- Job: stop the radiation of a vertical burner pipe, whose wall may reach an estimated 430 °C, from heating wiring and gas parts in the same cabinet.
- Heights are above the cabinet's base; angles run anticlockwise from above, with 0° downstream.
- The pipe is 114.3 mm outside. It stands on a horizontal pipe whose top is at 187 mm, and passes a cover plate whose underside is at 357.5 mm.
- Three round necks of 28 mm stick out of it at 0°, 135° and 270°, height 235 mm. They can carry the part.
- Two sensor bosses of 20 mm stick out at 45° and 330°, height 205 mm.
- Flanges of 45 mm on two of the necks begin 72 mm from the pipe's axis.
- Necks and bosses are in place first. The part then comes down from above, before the pipe gets its top flange.
- Yearly need: 100.

A thin jacket round the pipe does this job, provided that it can pass five fixed projections. I cut 0.8 mm 316L sheet by laser and roll it to an inside radius of 65 mm. That leaves 7.9 mm of air to the pipe, and 6.2 mm to the flanges on the necks. Both ends are open, so air can rise through the gap and carry heat away.

It reaches from 192 to 350 mm, just clear of the horizontal pipe and the cover plate.

Each projection gets a slot that is open at the bottom edge, so the rolled jacket drops straight over them all. Closed holes could not pass the necks. The three slots at the necks are 28.3 mm wide and end in a half circle that hangs on the neck; there the jacket is tacked. The two at the sensor bosses are 24 mm wide and stay 2 mm clear, so only the three necks locate the jacket.

The seam stays open by about 1 mm on the upstream side. The jacket holds no pressure, so it needs no seam weld.

The part in FreeCAD (millimetres):

```python
"""Riser shield. A rolled jacket, open at both ends and at its upstream seam. It hangs on the igniter bosses and the sight tube, and is tacked to them."""

import FreeCAD as App
import Part
from FreeCAD import Vector

TUBE_PLAY = 0.3
JACKET_R, JACKET_FROM, JACKET_TO, JACKET_SEAM, JACKET_NOTCH = 65, 192, 350, 1, 24  # the riser's shield; its seam in degrees
BOSS_OUT = 80
SENSOR_HOLE = 16
BRANCH_HOLE, BRANCH_D = 25, 28  # sight tube and igniter bosses
SENSOR_Z = 205
SIGHT_ANGLE = 135
PROBE_ANGLE = 45
RISER_LIMIT_ANGLE = 330  # where the flames pass down and the wall is hottest
IGNITER_Z, IGNITER_ANGLES = 235, (270, 0)
SHIELD_T = 0.8
O = Vector(0, 0, 0)
X = Vector(1, 0, 0)
Z = Vector(0, 0, 1)

RISER_BOSSES = [(PROBE_ANGLE, SENSOR_Z), (RISER_LIMIT_ANGLE, SENSOR_Z)]
RISER_HOLES = [(angle, IGNITER_Z, BRANCH_HOLE) for angle in (*IGNITER_ANGLES, SIGHT_ANGLE)] + [(*place, SENSOR_HOLE) for place in RISER_BOSSES]
JACKET_SLOTS = [(angle, z, BRANCH_D + TUBE_PLAY if d == BRANCH_HOLE else JACKET_NOTCH) for angle, z, d in RISER_HOLES]


def slot(angle, z, wide):
    """A round-topped slot, open at the jacket's lower end, from the axis outwards."""
    r = wide / 2
    low = 2 * JACKET_FROM - z
    sides = Part.makePolygon([Vector(0, r, z), Vector(0, r, low), Vector(0, -r, low), Vector(0, -r, z)])
    top = Part.Arc(Vector(0, -r, z), Vector(0, 0, z + r), Vector(0, r, z)).toShape()
    profile = Part.Face(Part.Wire(sides.Edges + [top]))
    return profile.extrude(X * BOSS_OUT).rotated(O, Z, angle)


section = Part.Face(Part.makePolygon([
    Vector(JACKET_R, 0, JACKET_FROM),
    Vector(JACKET_R, 0, JACKET_TO),
    Vector(JACKET_R + SHIELD_T, 0, JACKET_TO),
    Vector(JACKET_R + SHIELD_T, 0, JACKET_FROM),
    Vector(JACKET_R, 0, JACKET_FROM),
]))
jacket = section.rotated(O, Z, 180 + JACKET_SEAM / 2).revolve(O, Z, 360 - JACKET_SEAM)
for angle, z, wide in JACKET_SLOTS:
    jacket = jacket.cut(slot(angle, z, wide))

result = jacket
Part.show(result)
```
